Body of a robot's fingertip, 180 a year, indoors. Origin: the tip joint; x outward, y left, z toward the gripping side.

- Two cheeks carry it. A rope closes the right one; the left one only swivels on its bearing. They end at x = 10.2, 22.8 wide, z −9.7 to 8.6, edges rounded 3. Their tongues reach x = 16.5, |y| 4.1–8, z −8.1 to 4.4, corners rounded 1.6, with M2 threads facing outward at x = 13.5, z 2 and −5.8.
- A rope fitting, 3.6 round with side flats 3 apart, slides on the line y −1.6, z −7.2; its end moves from x = 16.4 to 17.6, drawn by an M2 screw from beyond.
- A lead's sleeve, 2.5 across, enters at y 3.3, z −2; the left tongue is grooved to y 4.7 for it.
- Inside: a read-out board, 15 × 11.5 × 2.5. On the gripping face: a tactile skin, 16.8 wide, with a tail to that board at x = 28.
- On the back: a 1 mm lid and a 0.8 mm nail, 15.9 wide, on two M2 screws at x = 48, y ±4.3.

It presses with 20 N at its end, at least 50 mm out. Keep it light.

Every gram here hangs at the end of the finger, so the body is a thin shell. I mill it from 6061 billet.

It ends 56.9 mm from the joint and continues the cheeks' outline. The gripping face tapers, then follows a 230 mm arc into a 9 mm nose, so the bonded skin bends only gently.

The hollow is cut from the back in three steps that follow this face. A T-shaped cutter then widens it behind the opening to 20.2 mm, leaving 1.3 mm flanks and about 1 mm at the thinnest corners. Beyond x = 45.5 the metal stays mostly solid and holds the nail's threads.

Pockets take the cheeks' tongues with 0.05 mm of play. The four countersunk M2 screws seat with none, so they take the bending first. The left cheek only swivels, so the right one's two screws get it all, 20 N × 56.9 mm = 1.14 N m about the joint. Over their 7.8 mm spacing that is up to 146 N across each. Shear in its core is then 82 MPa, but where it stands free in its hole, for 2.1 mm, it also bends, at some 450 MPa, about the yield of a stainless screw. So I count on the right tongue: if the screws give, it bears after 0.05 mm, with some 11 MPa at its root, and the end tips back 0.7 mm. The rope's fitting has a 3.1 × 3.7 mm guide that ends at a 1.4 mm wall for its screw. Near the nose the rims step down beside the nail.

CAD program (build123d, mm):

```python
"""Fingertip. Hollowed from its back, in steps that follow the gripping face and undercut the flanks, to keep it light. Its rims step down beside the nail."""

import functools
import math
from typing import NamedTuple
from build123d import *

LINK_LENGTH = 70
HALF = 12.3
SLOT_HALF = 4.1
ROPE_Y = -1.6
PULLEY_R = 7.2
TIP_HALF, TIP_R, TIP_SEAM, TIP_ROUND = 11.4, 9.7, 10.2, 3
TIP_TAPER, PAD_START, BELLY_R, BELLY_ANGLE, NOSE_R = 6.5, 20.5, 230, 7.5, 9
TIP_SCREW_X, TIP_SCREW_Z, SPOT_X, SPOT_D = 13.5, (2, -5.8), 15.5, 3.4
TONGUE_Y = 8
TONGUE_LOW = -8.1
TONGUE_TOP = 4.4
TONGUE_END = 16.5
BACK_FROM = 19
BACK_HALF = 8.2
BACK_Z = -6.1
RIM_END = 48.5
RIM_Z = -7.5
RIM_ROUND = 2.6
NAIL_SCREW_X = 48
NAIL_SCREW_Y = 4.3
CAVITY_HALF = 7.4
CAVITY_STEPS = ((31, 4.8), (38.5, 3.5), (45.5, 2))
UNDERCUT_HALF, UNDERCUT_Z, UNDERCUT_R, NOSE_BAY_END, NOSE_BAY_TOP = 10.1, -5.3, 5, 52.5, -0.5
TERMINAL_D = 3.6
TERMINAL_FLATS = 3
TERMINAL_END = 16.4
TAKE_UP = 1.2
TIP_LEAD_Y, TIP_LEAD_Z, TAIL_X = 3.3, -2, 28
LEAD_SLEEVE = (2.5, 2, 4.6)
PITCH = {1.6: 0.35, 2: 0.4, 2.5: 0.45, 3: 0.5}
FLAT_HEAD = {1.6: (3, 3.6), 2: (3.8, 4.4)}
LEAD_IN = 0.3
HEAD_SUNK = 0.2
X, Y, Z = Vector(1, 0, 0), Vector(0, 1, 0), Vector(0, 0, 1)
LEFT, RIGHT = 1, -1


def polar(radius, angle, centre=(0, 0)):
    return centre[0] + radius * math.cos(math.radians(angle)), centre[1] + radius * math.sin(math.radians(angle))


def level(z):
    return Plane.XY.offset(z)


def flank(y):
    """A side view: x to the right, z up. It extrudes toward -y."""
    return Plane.XZ.offset(-y)


def across(x):
    """An end view: y to the right, z up. It extrudes toward +x."""
    return Plane.YZ.offset(x)


def prism(face, view, start, end, mode=Mode.ADD):
    """Extrudes a sketch from one level, flank or cross plane to another."""
    extrude(view(start) * face, amount=abs(end - start), dir=view(end).origin - view(start).origin, mode=mode)


def outline(*corners):
    with BuildSketch(mode=Mode.PRIVATE) as sketch:
        Polygon(*corners, align=None)
    return sketch.sketch


def oblong(x0, x1, y0, y1, corner=0):
    with BuildSketch(mode=Mode.PRIVATE) as sketch:
        with Locations(((x0 + x1) / 2, (y0 + y1) / 2)):
            Rectangle(abs(x1 - x0), abs(y1 - y0))
        if corner:
            fillet(sketch.vertices(), corner)
    return sketch.sketch


class Bore(NamedTuple):
    """A hole from its mouth along a way. kind: drill, ream, tap, flat (flat floor) or seat (flat floor, fine bored). sink: diameter of its 90 degree mouth."""

    at: Vector
    way: Vector
    d: float
    depth: float
    kind: str = "drill"
    sink: float = 0
    through: bool = False

    @property
    def drill_d(self):
        return {"tap": self.d - PITCH.get(self.d, 0), "ream": round(self.d - 0.2, 1)}.get(self.kind, self.d)

    @property
    def drill_depth(self):
        return self.depth + (0 if self.through else {"tap": 2 * PITCH.get(self.d, 0), "ream": 0.6}.get(self.kind, 0))

    def place(self, deeper=0):
        """Where a screw or pin sits in it, its own z pointing out of the hole."""
        return Location(Plane(self.at + self.way * deeper, z_dir=-self.way))


def bores(points, way, d, depth, kind="drill", sink=0, through=False):
    sink = sink or (d + 2 * LEAD_IN) * (kind in ("ream", "seat"))
    return [Bore(Vector(p), Vector(way), d, depth, kind, sink, through) for p in points]


def tapped(points, way, d, engaged):
    return bores(points, way, d, engaged + 2 * PITCH[d], "tap")


def countersunk(points, way, d, depth, sunk=0):
    return bores(points, way, d + 0.2, depth, sink=FLAT_HEAD[d][1] + 2 * sunk, through=True)


def drill(holes):
    for hole in holes:
        r, core, mouth = hole.d / 2, hole.drill_d / 2, max(hole.sink - hole.d, 0) / 2
        wall = [(0, 0.05), (r + mouth + 0.05 * bool(mouth), 0.05), (r, -mouth), (r, -hole.depth)]
        if hole.through or hole.kind in ("flat", "seat"):
            floor = [(0, -hole.depth)]
        else:
            floor = [(core, -hole.depth), (core, -hole.drill_depth), (0, -hole.drill_depth - core * math.tan(math.radians(20)))]
        place = hole.place()
        revolve(place * (Plane.XZ * outline(*dict.fromkeys(wall + floor))), Axis(hole.at, hole.way), mode=Mode.SUBTRACT)


def edges_at(part, y):
    return part.edges().filter_by(lambda e: all(abs(p.Y - y) < 1e-4 for p in (e @ 0, e @ 0.5, e @ 1)))


def tip_line():
    """Where the gripping face's straight taper begins and ends, and the centres of its belly and its nose."""
    start = polar(TIP_R, 90 - TIP_TAPER)
    bend = (PAD_START, start[1] - (PAD_START - start[0]) * math.tan(math.radians(TIP_TAPER)))
    belly = polar(-BELLY_R, 90 - TIP_TAPER, bend)
    return start, bend, belly, polar(BELLY_R - NOSE_R, 90 - TIP_TAPER - BELLY_ANGLE, belly)


TAPER_START, TAPER_END, BELLY, NOSE = tip_line()
NOSE_ANGLE = 90 - TIP_TAPER - BELLY_ANGLE
TIP_END = NOSE[0] + NOSE_R


def gripping_face(lift, first=90 - TIP_TAPER, last=0):
    """The belly's and the nose's arcs, lifted off the metal, between two directions of their normal."""
    return [Edge.make_three_point_arc(*(polar(r + lift, a, centre) for a in (a0, (a0 + a1) / 2, a1)))
            for centre, r, a0, a1 in ((BELLY, BELLY_R, first, NOSE_ANGLE), (NOSE, NOSE_R, NOSE_ANGLE, last))]


def tip_outline():
    with BuildSketch(mode=Mode.PRIVATE) as side:
        with BuildLine():
            ThreePointArc((0, -TIP_R), (-TIP_R, 0), TAPER_START)
            Line(TAPER_START, TAPER_END)
            add(gripping_face(0))
            Polyline((TIP_END, NOSE[1]), (TIP_END, -2 * TIP_R), (2 * TIP_R, -2 * TIP_R), (2 * TIP_R, -TIP_R), (0, -TIP_R))
        make_face()
    return side.sketch


@functools.cache
def tip_skin():
    """Cheeks and fingertip in one: the side view, with its edges rounded."""
    with BuildPart(mode=Mode.PRIVATE) as whole:
        prism(tip_outline(), flank, TIP_HALF, -TIP_HALF)
        fillet([e for side in (LEFT, RIGHT) for e in edges_at(whole, side * TIP_HALF) if max((e @ 0).Z, (e @ 1).Z) > -TIP_R + 0.01], TIP_ROUND)
        with BuildSketch(across(-2 * TIP_R)) as back:
            add(oblong(-TIP_HALF, TIP_HALF, -TIP_R, 3 * TIP_R))
            fillet(back.vertices().group_by(Axis.Y)[0], TIP_ROUND)
        extrude(amount=2 * LINK_LENGTH, mode=Mode.INTERSECT)
    return whole.part


def tongue(side, play=0):
    return oblong(side * (SLOT_HALF - play), side * (TONGUE_Y + play), TONGUE_LOW - play, TONGUE_TOP + play, 1.6 + play)


TIP_SCREW_HOLES = [hole for side in (LEFT, RIGHT) for hole in countersunk([(TIP_SCREW_X, side * TIP_HALF, z) for z in TIP_SCREW_Z], -side * Y, 2, TIP_HALF - TONGUE_Y, HEAD_SUNK)]
BACK_SCREWS = [(NAIL_SCREW_X, y) for y in (-NAIL_SCREW_Y, NAIL_SCREW_Y)]
TERMINAL = (ROPE_Y, -PULLEY_R)
SPOT_Z = TAPER_END[1] + (PAD_START - SPOT_X) * math.tan(math.radians(TIP_TAPER))
FINGERTIP_HOLES = [
    *bores([(TIP_SEAM, TIP_LEAD_Y, TIP_LEAD_Z)], X, LEAD_SLEEVE[0] + 0.1, BACK_FROM - TIP_SEAM, through=True),
    *bores([(TERMINAL_END + TAKE_UP, *TERMINAL)], X, 2.2, BACK_FROM - TERMINAL_END - TAKE_UP, through=True),
    *TIP_SCREW_HOLES,
    *tapped([(*p, BACK_Z) for p in BACK_SCREWS], Z, 2, 3.2),
    *bores([(TAIL_X, 0, CAVITY_STEPS[0][1])], Z, 2.5, 2, through=True),
    *bores([(SPOT_X, 0, SPOT_Z + 0.3)], -Z, SPOT_D, 1, "flat"),
]

with BuildPart() as tip:
    add(tip_skin())
    prism(oblong(-2 * TIP_R, TIP_SEAM, -2 * TIP_R, 2 * TIP_R), flank, 2 * TIP_HALF, -2 * TIP_HALF, Mode.SUBTRACT)
    for side in (LEFT, RIGHT):
        prism(tongue(side, 0.05), across, TIP_SEAM, TONGUE_END + 0.3, Mode.SUBTRACT)
    prism(oblong(BACK_FROM, LINK_LENGTH, -BACK_HALF, BACK_HALF, 1.6), level, -2 * TIP_R, BACK_Z, Mode.SUBTRACT)
    prism(oblong(RIM_END, LINK_LENGTH, -2 * TIP_R, RIM_Z, RIM_ROUND), flank, HALF, -HALF, Mode.SUBTRACT)
    for end, floor in CAVITY_STEPS:
        prism(oblong(BACK_FROM, end, -CAVITY_HALF, CAVITY_HALF, 2.6), level, BACK_Z, floor, Mode.SUBTRACT)
        prism(oblong(BACK_FROM, end, -UNDERCUT_HALF, UNDERCUT_HALF, UNDERCUT_R), level, UNDERCUT_Z, floor, Mode.SUBTRACT)
    prism(oblong(BACK_FROM, NOSE_BAY_END, -2.1, 2.1, 1.6), level, BACK_Z, NOSE_BAY_TOP, Mode.SUBTRACT)
    prism(oblong(1 - SLOT_HALF, 1, -TONGUE_TOP, TONGUE_TOP, 1.6), across, TIP_SEAM, TERMINAL_END + TAKE_UP, Mode.SUBTRACT)
    guide = oblong(-TERMINAL_FLATS / 2 - 0.05, TERMINAL_FLATS / 2 + 0.05, -TERMINAL_D / 2 - 0.05, TERMINAL_D / 2 + 0.05, 1.05)
    prism(Pos(TERMINAL) * guide, across, TIP_SEAM, TERMINAL_END + TAKE_UP, Mode.SUBTRACT)
    drill(FINGERTIP_HOLES)

result = tip.part
```
